We need the piece between a robot's base and its waist reducer. It also carries the waist motor and encloses the greased gears. Datum: waist axis and the base's top face.

- Base: 226 mm opening, widened at 180° by a 115 mm square pocket round the motor's axis. M10 threads on a 262 circle at 0, ±45, ±90 and ±135°, none at 180°. Two 8 mm dowels on the same circle at 67.5 and 247.5°.
- Motor, hanging below: 110 mm square, with a shaft seal; axis 80 mm out at 180°, spigot 95, four M8 screws on a 130 circle at 45°. Its pinion is 40 across, with teeth 15 to 32 above the motor's face.
- Reducer, on top: spigot 206 x 5, case 250 across, twelve M8 screws on a 232 circle from 15°. An O-ring in its case seals the seat. Its 128 mm gear has teeth 8 to 24 below its seat.
- A fixed 50 mm cable tube rises on the axis.

It bears 1,900 N m about the axis and 2,500 N m of tilt. Room is 330 across. The grease must stay in and be renewable. 12 a year.

The gears set the height. With the seat 40 mm above the base, the reducer's teeth lie at 16 to 32 and meet the pinion's.

I turn it from aluminium, 296 across, because nearly every surface is round about one axis. That leaves 8.5 mm outside the counterbores for the M10 heads. A 206 bore locates the reducer and is also the gear room; the pinion's tip passes its wall by 3 mm. The 45 mm rim holds the screw circles. The reducer's M8 threads are 16 deep, twice their diameter, for aluminium. Tilt adds about 4 x 2,500 / (12 x 0.232) = 3.6 kN to the worst of those screws.

The 12 mm floor has a 95 recess for the motor and a 44 hole that the pinion passes. Two motor screws enter the floor, and two the solid rim. The cable tube presses into a 49.91 bore. An O-ring groove round the motor's spigot keeps grease in, and two M8 ports through the rim renew it. The two motor threads in the floor go right through, outside that O-ring, so their screws need thread lock to seal them.

The model, in FreeCAD:

```python
"""Waist housing."""

import FreeCAD as App
import Part
from FreeCAD import Vector

PITCH = {3: 0.5, 4: 0.7, 5: 0.8, 6: 1, 8: 1.25, 10: 1.5, 12: 1.75, 16: 2}
CLEAR = {3: 3.4, 4: 4.5, 5: 5.5, 6: 6.6, 8: 9, 10: 11, 12: 13.5, 16: 17.5}
HEAD = {3: 5.5, 4: 7, 5: 8.5, 6: 10, 8: 13, 10: 16, 12: 18, 16: 24}  # ISO 4762
# a bolt circle: diameter, count, thread, first angle
GROOVE = {1.5: (1.984, 1.15), 2: (2.381, 1.6), 3: (3.969, 2.3)}  # for an O-ring's cord: wide, deep
GREASE_PLUG, MARK = (8, 8), (2.5, 2)  # thread, long; the pair of drilled marks that line up at a joint's zero: across, deep
WAIST_SERVO_SPIGOT = 95
WAIST_SERVO_BOLTS = (130, 4, 8, 45)
SERVO_RINGS = {110: (120, 1.5), 95: (100, 2), 50: (53, 1.5)}  # the O-ring under a flange, by its spigot: bore, cord
PILOT = 3
TUBE_FIT = 0.09
BASE_D = 296
BASE_PINS = (262, 2, 8, 67.5)
WAIST_BOLTS, WAIST_GRIP = (262, 8, 10, 0), 27
WAIST_HOUSING, WAIST_FLOOR, WAIST_PILOT = 40, 12, 206
WAIST_MODULE = 2
WAIST_TEETH = (18, 62)
WAIST_OFFSET = WAIST_MODULE * sum(WAIST_TEETH) / 2
WAIST_CASE_BOLTS = (232, 12, 8, 15)
WAIST_TUBE = 50
PINION_WAY = 44
WAIST_PORTS = (120, 300)
TURNS = {
    "-Z": App.Rotation(Vector(1, 0, 0), 180),
    "-Y": App.Rotation(Vector(1, 0, 0), 90),
    "+X": App.Rotation(Vector(0, 1, 0), 90),
}
HERE = App.Placement()


def pos(x, y, z):
    return App.Placement(Vector(x, y, z), App.Rotation())


def turn(angle):
    return App.Placement(Vector(0, 0, 0), App.Rotation(Vector(0, 0, 1), angle))


def facing(way, x=0, y=0, z=0):
    """A place whose Z axis points that way."""
    return App.Placement(Vector(x, y, z), TURNS[way])


def ring(face, bolts, z=0):
    pcd, n, m, start = bolts
    return [face * turn(start + 360 * k / n) * pos(pcd / 2, 0, z) for k in range(n)]


def holes(part, places, d, depth, over=0):
    """Holes that go down from each place."""
    drill = Part.makeCylinder(d / 2, depth + over, Vector(0, 0, -depth))
    return part.cut([drill.transformed(place.toMatrix()) for place in places])


def tapped(part, places, m, depth, over=0):
    """Blind threads, drilled three pitches deeper."""
    part = holes(part, places, m, depth, over)
    return holes(part, places, round(m - PITCH[m] + 0.01, 1), depth + 3 * PITCH[m])


def sunk(part, places, m, grip, over):
    """Counterbored holes for cap screws whose heads bear at the places."""
    part = holes(part, places, CLEAR[m], grip)
    return holes(part, places, HEAD[m] + 1, 0, over)


def ports(part, places, through):
    """Threads for grease plugs, drilled through."""
    m, long = GREASE_PLUG
    part = holes(part, places, m, long + 2, 1)
    return holes(part, places, round(m - PITCH[m] + 0.01, 1), through)


def marks(part, *places):
    return holes(part, places, *MARK, 3)


def spun(points, at=HERE):
    """A solid of revolution about a place's Z, from points in its XZ plane."""
    face = Part.Face(Part.makePolygon(points + points[:1]))
    solid = face.revolve(Vector(0, 0, 0), Vector(0, 0, 1), 360)
    return solid.transformed(at.toMatrix())


def groove(part, o_ring, face=HERE):
    """For an O-ring, down from a face."""
    middle, (wide, deep) = sum(o_ring) / 2, GROOVE[o_ring[1]]
    r0, r1 = middle - wide / 2, middle + wide / 2
    return part.cut(spun([Vector(r0, 0, -deep), Vector(r1, 0, -deep), Vector(r1, 0, 0), Vector(r0, 0, 0)], face))


def lathe_outline(outside, inside, edge=0.5):
    """The half section of a turned piece from its steps (diameter, z from, z to), outer corners chamfered."""
    points = [Vector(d / 2, 0, z) for d, z0, z1 in outside for z in (z0, z1)]
    points += [Vector(d / 2, 0, z) for d, z0, z1 in inside[::-1] for z in (z1, z0)]
    out = []
    for a, b, c in zip(points[-1:] + points, points, points[1:] + points[:1]):
        u, v = (b - a).normalize(), (c - b).normalize()
        e = min(edge, a.distanceToPoint(b) / 2.5, b.distanceToPoint(c) / 2.5)
        out += [b - u * e, b + v * e] if v.cross(u).y > 0 else [b]
    return out


WAIST_SCREWS = [place for place in ring(HERE, WAIST_BOLTS) if place.Base.x > -100]  # none over the motor
WAIST_HOUSING_STEPS = [(BASE_D, 0, WAIST_HOUSING)], [(WAIST_TUBE - TUBE_FIT, 0, WAIST_FLOOR), (WAIST_PILOT, WAIST_FLOOR, WAIST_HOUSING)]
WAIST_PLUGS = [turn(angle) * facing("+X", BASE_D / 2, 0, WAIST_FLOOR + 5.5) for angle in WAIST_PORTS]

under = facing("-Z", -WAIST_OFFSET)
servo_screws = ring(under, WAIST_SERVO_BOLTS)

housing = spun(lathe_outline(*WAIST_HOUSING_STEPS))
housing = holes(housing, [under], WAIST_SERVO_SPIGOT, PILOT + 0.5)
housing = holes(housing, [under], PINION_WAY, WAIST_FLOOR + 0.01)
housing = holes(housing, [place for place in servo_screws if place.Base.x > -100], 8, WAIST_FLOOR)
housing = tapped(housing, [place for place in servo_screws if place.Base.x < -100], 8, 16)
housing = sunk(housing, [pos(0, 0, WAIST_GRIP) * place for place in WAIST_SCREWS], 10, WAIST_GRIP, WAIST_HOUSING)
housing = tapped(housing, ring(HERE, WAIST_CASE_BOLTS, WAIST_HOUSING), 8, 16)
housing = holes(housing, ring(HERE, BASE_PINS, WAIST_HOUSING), 8, WAIST_HOUSING)
housing = groove(housing, SERVO_RINGS[WAIST_SERVO_SPIGOT], under)
housing = ports(housing, WAIST_PLUGS, (BASE_D - WAIST_PILOT) / 2 + 1)
housing = marks(housing, facing("-Y", 0, -BASE_D / 2, WAIST_HOUSING - 5))

result = housing
Part.show(result)
```
